- Carries the starter battery of a tracked diesel sprayer across the two frame rails in its nose.
- Battery: 17.5 kg, largest case 260 × 173 mm, bottom edges rounded to 5 mm, long side across the machine.
- Rails: level tops, each 50 mm wide over corners rounded to 8 mm, inner faces 350 mm apart. Datum: midway between them.
- A hold-down strap stands on this part with a foot at each end of the battery, and its legs keep the battery from sliding sideways. Each foot takes an M8 bolt, 156 mm either side of the datum, with its nut underneath.
- The battery must not shift forward or back as the tracks jolt.
- Outdoors, with mud and washing. 500 a year.

The battery spans an open gap of 350 mm and must be held front and rear, so one folded channel does both jobs. It is laser cut and bent from 3.04 mm S235, and welded to the rails.

The floor is 430 mm long and laps each rail by 40 mm, which leaves 10 mm to the rail's outer face. Only the first 2 mm of that is flat, but the rounded corner falls away by less than 0.1 mm under a 3 mm fillet weld. The lips are 174 mm apart inside, 0.5 mm a side over the largest case.

They stand 28 mm high and also stiffen the floor. A flat sheet 180 mm wide, free over the 366 mm between the rails' flats, would sag about 2 mm under the battery's 172 N at mid-span; with the lips the sag is a few hundredths.

Two 9 mm holes at ±156 mm take the strap's bolts. They lie inside the rails, so the nuts can be reached from below. The ends stay open, because the strap's legs hold the battery sideways.

CAD program (build123d, mm):

```python
"""Battery tray."""

import math
from build123d import *

T15 = 1.52
T2 = 1.9
T3 = 3.04
T5 = 4.76
T6 = 6.35
T8 = 7.94
BEND = {T15: 2, T2: 2.5, T3: 4, T5: 6, T6: 8, T8: 10}
CLEAR = {3: 3.4, 5: 5.5, 6: 6.6, 8: 9, 10: 11, 12: 13.5, 16: 17.5}
SIDES = (-1, 1)
RAIL_X = 200
BATTERY = (260, 173, 202)
BATTERY_BOLT_X = 156
BATTERY_PLAY = 0.5
CUT = Mode.SUBTRACT


def polar(r, angle, centre=(0, 0)):
    return (centre[0] + r * math.cos(math.radians(angle)), centre[1] + r * math.sin(math.radians(angle)))


def outline(points, radius=0):
    with BuildSketch() as sketch:
        with BuildLine():
            Polyline(*points, close=True)
        make_face()
        if radius:
            fillet(sketch.vertices(), radius)
    return sketch.sketch


def slab(sketch, z0, z1, plane=Plane.XY, mode=Mode.ADD):
    extrude(plane.offset(z0) * sketch, amount=z1 - z0, dir=plane.z_dir, mode=mode)


def rod(d, a, b, mode=Mode.ADD):
    way = Vector(b) - Vector(a)
    add(Solid.make_cylinder(d / 2, way.length, Plane(origin=a, z_dir=way)), mode=mode)


def block(x, y, z, r=0, mode=Mode.ADD):
    box = Solid.make_box(abs(x[1] - x[0]), abs(y[1] - y[0]), abs(z[1] - z[0]), Plane((min(x), min(y), min(z))))
    add(box.fillet(r, box.edges()) if r else box, mode=mode)


def holes(d, points, z0=-1, z1=30):
    for x, y in points:
        rod(d, (x, y, z0), (x, y, z1), CUT)


def fold(a, b, t, *legs, ears=0):
    """Bends on a sheet that lies from z = 0 to t, beyond its edge a to b (the sheet to the left). legs: (angle, straight length); a positive angle folds up."""
    along = Vector(*b) - Vector(*a)
    plane = Plane(origin=(*a, 0), x_dir=(along.Y, -along.X, 0), z_dir=-along)
    at, way, r = (0, t / 2), 0, BEND[t] + t / 2
    for angle, length in legs:
        side = math.copysign(90, angle)
        centre = polar(r, way + side, at)
        with BuildSketch(mode=Mode.PRIVATE) as bend:
            with BuildLine():
                arcs = [[polar(r + s * t / 2, way - side + angle * k / 2, centre) for k in range(3)] for s in SIDES]
                for arc in arcs:
                    ThreePointArc(*arc)
                Line(arcs[0][0], arcs[1][0])
                Line(arcs[0][2], arcs[1][2])
            make_face()
        slab(bend.sketch, -along.length, 0, plane)
        way += angle
        start = polar(r, way - side, centre)
        at = polar(length, way, start)
        slab(outline([polar(t / 2, way + q, p) for p, q in ((start, 90), (start, -90), (at, -90), (at, 90))]), -along.length - ears, ears, plane)


def channel(inside, height, y0, y1, t):
    """A U along y: its back from z = 0 to t, its legs up to height."""
    x, leg = inside / 2 - BEND[t], height - t - BEND[t]
    block((-x, x), (y0, y1), (0, t))
    fold((x, y0), (x, y1), t, (90, leg))
    fold((-x, y1), (-x, y0), t, (90, leg))


with BuildPart() as tray:
    channel(BATTERY[1] + 2 * BATTERY_PLAY, 28, -RAIL_X - 15, RAIL_X + 15, T3)
    holes(CLEAR[8], [(0, s * BATTERY_BOLT_X) for s in SIDES])

result = tray.part
```
